For the back of a drone's UV camera I need a cover that comes off for service, but through which the operator can change the memory card without removing it. 800 a year, used outdoors.

Origin: middle of the housing's rear end; x to the card's side, z up, depth measured forward into the housing. Outside, the housing is 54 x 58 with 3 mm bevels. Its bore is milled 5.4 mm deep to leave a 1 mm wall, with 2.1 mm corner radii. M1.6 countersunk screws come through both flanks at depth 3, z = ±22.5.

Inside, an image sensor 22 mm square, centred at (-3, -8.2), ends only 0.5 mm short of the end, with its lead beside it. The card, 15 x 11 mm, stands upright near x = 20, z = 0, and a fingertip has to reach it. The circuit board beside it, 42 mm high, stands at x = 18 to 19.2 and ends 0.2 mm short of the end. A rubber flap closes that opening; it hangs on a stem that needs a 2.2 mm hole at (22.5, 11.2).

The flank screws decide the form. They need metal inside the bore, so this is a plate with lugs, milled from one piece of 6061 and anodised.

The plate is 2 mm thick and follows the housing's outline. Four lugs stand 5.2 mm forward in the corners of the bore, with 0.05 mm of play, so they also locate the cover. Each is tapped M1.6 across. Lugs only in the corners leave the sides free for the sensor, the card and their leads.

Behind the sensor, 0.5 mm is too little for a part with a lead. A recess of 32 x 50 mm, 0.9 mm deep, makes it 1.4 mm and leaves 1.1 mm of plate. The circuit board lies outside the recess: it clears the plate by 0.2 mm and the lugs by 1.1 mm.

The card's opening is 10 x 16 mm with round corners: long enough for the card's 11 mm end, since it goes in lengthways, and wide enough to press it with a fingertip. The stem's hole sits just above, so the flap stays with the camera when it is pulled open.

CAD program (build123d, mm):

```python
"""Rear cover. The origin is the middle of the housing, and y runs back: the housing's rear end lies at y = 36."""

import math
from build123d import *

SIDES = (1, -1)  # left, right
CORNER_R = 2.1  # inside corners of small milled pieces
FLUSH_D = 1.6
UV_W, UV_H, UV_L, UV_BEVEL, UV_WALL, END_T = 54, 58, 76, 3, 1.2, 2
SIDE_SCREW = (33, 22.5)
REBATE = 0.2
REAR_RECESS = 0.9
CARD_X = 20.2
CARD_WINDOW = (10, 16)
CARD_TETHER, TETHER = (2.3, 11.2), (2.25, 2.2, 3.4, 7)  # a flap hangs on a stem, which seals its hole: its diameter, the hole, its barb, and how far it draws out


def slope(angle):
    return math.tan(math.radians(angle))


def frame(origin, z_dir, x_near):
    """A place with its z along z_dir, and its x as near to x_near as can be."""
    z, x = Vector(z_dir).normalized(), Vector(x_near)
    return Location(Plane(origin, x - z * x.dot(z), z))


def rod(start, end, d, draft=0.0):
    """A pin, boss or hole from start to end; d at the start, narrowing by the draft."""
    start, end = Vector(start), Vector(end)
    length, plane = (end - start).length, Plane(start, z_dir=end - start)
    return Solid.make_cone(d / 2, d / 2 - length * slope(draft), length, plane) if draft else Solid.make_cylinder(d / 2, length, plane)


def bored(holes):
    return [place * rod((0, 0, 0), (0, 0, -depth), d) for place, d, depth in holes]


FRONT_Y = -UV_L / 2 + END_T


def bevelled(less=0.0):
    """The housing's section (x, z), moved inward by less."""
    x, z, cut = UV_W / 2 - less, UV_H / 2 - less, UV_BEVEL - less * (2 - math.sqrt(2))
    return [(x - cut, -z), (x, cut - z), (x, z - cut), (x - cut, z), (cut - x, z), (-x, z - cut), (-x, cut - z), (cut - x, -z)]


def rebate(less=0.0):
    """The milled ends of the housing's bore (x, z), moved inward by less."""
    with BuildSketch(mode=Mode.PRIVATE) as bore:
        Polygon(*bevelled(UV_WALL - REBATE + less), align=None)
        fillet(bore.vertices(), CORNER_R)
    return bore.sketch


def across(y):
    """A sketch plane (x, z) at y; extruding goes forward."""
    return Plane.XZ.offset(-y)


def flank_screws(end):
    return [frame((i * UV_W / 2, end * SIDE_SCREW[0], j * SIDE_SCREW[1]), (i, 0, 0), (0, 1, 0)) for i in SIDES for j in SIDES]


def plain_holes(places, d, depth):
    return bored((place, d, depth) for place in places)


with BuildPart() as cover:
    with BuildSketch(across(UV_L / 2)):
        Polygon(*bevelled(), align=None)
    extrude(amount=END_T)
    with BuildSketch(across(-FRONT_Y)):
        add(rebate(0.05))
        Rectangle(UV_W - 2 * UV_WALL - 11, UV_H, mode=Mode.SUBTRACT)
        Rectangle(UV_W, 2 * SIDE_SCREW[1] - 4.4, mode=Mode.SUBTRACT)
    extrude(amount=5.2)
    with BuildSketch(across(-FRONT_Y)):
        with Locations((-2, 0)):
            RectangleRounded(32, 50, 4)
    extrude(amount=-REAR_RECESS, mode=Mode.SUBTRACT)
    with BuildSketch(across(UV_L / 2)):
        with Locations((CARD_X, 0)):
            RectangleRounded(*CARD_WINDOW, 3.1)
            with Locations(CARD_TETHER):
                Circle(TETHER[1] / 2)
    extrude(amount=END_T, mode=Mode.SUBTRACT)
    add(plain_holes(flank_screws(1), FLUSH_D, 8), mode=Mode.SUBTRACT)

result = cover.part
```
